This is the moving top of a hand-set 60 x 60 mm slide with ±6.5 mm of travel along y; 300 are needed a year for dry laboratories. Measured from the slide's centre and underside, it rides on two rails, 5.5 wide and 6 high, with tops at z 16.5, backs at x ±19 and M3 threads at x ±16.5, y 0 and ±20; one rail must be pressed sideways to remove play. The next stage stands on it at z 25 with four M4 screws on a 50 mm square, and the base's own M4 screws lie under the same four points and must be reached with a 2.5 mm key. It also takes an M3 clamp knob at (30, 4, 19), a pushing block with two M3 screws at z 21.3, 6 mm apart about y 17.5 or -17.5 on the -x side, an M3 spring post at y ±20 on the centre line, and an M3 stop screw at x -24.5. The base's shoulders reach z 11.3 and its inner rails z 16.5; the load is 30 N down and 50 N sideways.

Loads are small, so weight and machining time decide: the table is milled from aluminium 6061 and anodised black. The outline follows the 60 mm stage. Its skirts end at z 12, 0.7 mm above the base's shoulders, and the ceiling at z 17 clears the inner rails by 0.5 mm. That leaves an 8 mm top plate.

One skirt stands at x -19 as the fixed seat. The other is at 19.3, and three M3 set screws through it push its rail inward. The rail screws pass 3.6 mm holes, so the rail can shift before they are tightened.

The M4 threads go right through. Their bore of about 3.3 mm passes a 2.5 mm key, which is 2.9 mm over its corners. Spring-post and block holes are repeated at +y and -y, so one part serves slides of either hand. Screw heads are sunk below the top so that the next stage lies flat. The front end has a shallow slot-shaped recess.

The part in FreeCAD (millimetres):

```python
"""Slide table. Carries the outer rails between its skirts. At mid travel a 2.5 mm key passes its M4 holes to the screws of the base."""

import FreeCAD as App
import Part
from FreeCAD import Vector


def square(half):
    return [(-half, -half), (half, -half), (half, half), (-half, half)]


SIDE = 60
HALF = SIDE / 2
CORNER_BREAK = 0.6
EDGE_BREAK = 0.3
LEAD_IN = 0.5
MOUNT_HOLES = square(25)  # standard stage face: four M4 on a 50 mm square
PITCH = {2: 0.4, 2.5: 0.45, 3: 0.5, 4: 0.7, 6: 1}
M3_CBORE = 6
SLIDE_H = 25
SKIRT_Z = 12
RAIL_H = 6
RAIL_Z = 10.5
RAIL_HOLES_Y = (-20, 0, 20)
RAIL_HOLE_IN = 2.5
RIDGE_X = 7
ROLLER_X, SKIRT_X = RIDGE_X + 6, RIDGE_X + 12
OUTER_SCREWS = [(s * (SKIRT_X - RAIL_HOLE_IN), y) for s in (-1, 1) for y in RAIL_HOLES_Y]
RUN_GAP = 0.5  # between what stands and what slides
RAIL_TOP = RAIL_Z + RAIL_H
CEILING_Z = RAIL_TOP + RUN_GAP
OUTER_SEAT, OUTER_CLEAR = RAIL_TOP + 4, 3.6  # the wide hole lets the rail be preloaded
PRELOAD_Z, PRELOAD_GAP = 14.4, 0.3  # the set screws take up the gap behind the +x rail
POST_Y, POST_SEAT = 20, 21.8  # a screw from above holds the spring's other hook
STOP_X = -24.5
STOP_SEAT = 21
WINDOW_X, WINDOW_Z, WINDOW_W, WINDOW_H, WINDOW_DEPTH = -25, 16.8, 7.5, 2.6, 2
SIDE_THREAD = 6.5  # depth of the M3 threads in the sides
ANVIL_Y = 17.5
ANVIL_SCREW_Y, ANVIL_SCREW_Z = 3, 21.3
KNOB_Y = 4
KNOB_Z = 19
DOWN = Vector(0, 0, -1)
LEFT = Vector(-1, 0, 0)
RIGHT = Vector(1, 0, 0)


def level(spots, z):
    return [(x, y, z) for x, y in spots]


def holes(body, mouths, into, d, depth):
    """Plain holes from their mouths along a direction."""
    return body.cut([Part.makeCylinder(d / 2, depth, Vector(*p), into) for p in mouths])


def blind_threads(body, mouths, into, d, depth):
    """Blind tapped holes, as a rule drilled three pitches deeper than the thread."""
    body = holes(body, mouths, into, d, depth)
    return holes(body, mouths, into, round(d - PITCH[d], 1), depth + 3 * PITCH[d])


def polygon_face(points):
    points = [Vector(*p) for p in points]
    return Part.Face(Part.makePolygon(points + points[:1]))


def stage_outline(z):
    a, b = HALF, HALF - CORNER_BREAK
    return polygon_face(level([(-b, -a), (b, -a), (a, -b), (a, b), (b, a), (-b, a), (-a, b), (-a, -b)], z))


def channel_profile():
    """Room for the rails and rollers, with lead-ins at the foot of the skirts."""
    x0, x1 = SKIRTS
    outline = [
        (x0 - LEAD_IN, SKIRT_Z),
        (x0, SKIRT_Z + LEAD_IN),
        (x0, RAIL_TOP),
        (-ROLLER_X, RAIL_TOP),
        (-ROLLER_X, CEILING_Z),
        (ROLLER_X, CEILING_Z),
        (ROLLER_X, RAIL_TOP),
        (x1, RAIL_TOP),
        (x1, SKIRT_Z + LEAD_IN),
        (x1 + LEAD_IN, SKIRT_Z),
    ]
    return polygon_face([(x, -HALF, z) for x, z in outline])


def window_profile():
    r = WINDOW_H / 2
    x0, x1 = WINDOW_X - WINDOW_W / 2, WINDOW_X + WINDOW_W / 2
    low_0 = Vector(x0 + r, -HALF, WINDOW_Z - r)
    low_1 = Vector(x1 - r, -HALF, WINDOW_Z - r)
    high_1 = Vector(x1 - r, -HALF, WINDOW_Z + r)
    high_0 = Vector(x0 + r, -HALF, WINDOW_Z + r)
    return Part.Face(Part.Wire([
        Part.LineSegment(low_0, low_1).toShape(),
        Part.Arc(low_1, Vector(x1, -HALF, WINDOW_Z), high_1).toShape(),
        Part.LineSegment(high_1, high_0).toShape(),
        Part.Arc(high_0, Vector(x0, -HALF, WINDOW_Z), low_0).toShape(),
    ]))


ANVIL_HOLES = [(-HALF, hand * ANVIL_Y + s * ANVIL_SCREW_Y, ANVIL_SCREW_Z) for hand in (-1, 1) for s in (-1, 1)]
PRELOAD_HOLES = [(HALF, y, PRELOAD_Z) for y in RAIL_HOLES_Y]
POSTS = [(0, s * POST_Y) for s in (-1, 1)]
SKIRTS = (-SKIRT_X, SKIRT_X + PRELOAD_GAP)

table = stage_outline(SKIRT_Z).extrude(Vector(0, 0, SLIDE_H - SKIRT_Z))
table = table.makeChamfer(EDGE_BREAK, [e for e in table.Edges if e.CenterOfMass.z > SLIDE_H - 0.01])
table = table.cut(channel_profile().extrude(Vector(0, SIDE, 0)))
table = table.cut(window_profile().extrude(Vector(0, WINDOW_DEPTH, 0)))
table = holes(table, level(MOUNT_HOLES, SLIDE_H), DOWN, 4, SLIDE_H - SKIRT_Z)
table = holes(table, level(OUTER_SCREWS, SLIDE_H), DOWN, OUTER_CLEAR, SLIDE_H - RAIL_TOP)
table = holes(table, level(OUTER_SCREWS, SLIDE_H), DOWN, M3_CBORE, SLIDE_H - OUTER_SEAT)
table = holes(table, level([*POSTS, (STOP_X, 0)], SLIDE_H), DOWN, 3, SLIDE_H - SKIRT_Z)
table = holes(table, level(POSTS, SLIDE_H), DOWN, M3_CBORE, SLIDE_H - POST_SEAT)
table = holes(table, [(STOP_X, 0, SLIDE_H)], DOWN, M3_CBORE, SLIDE_H - STOP_SEAT)
table = blind_threads(table, ANVIL_HOLES, RIGHT, 3, SIDE_THREAD)
table = blind_threads(table, [(HALF, KNOB_Y, KNOB_Z)], LEFT, 3, SIDE_THREAD)
table = holes(table, PRELOAD_HOLES, LEFT, 3, HALF - SKIRT_X)

result = table
Part.show(result)
```
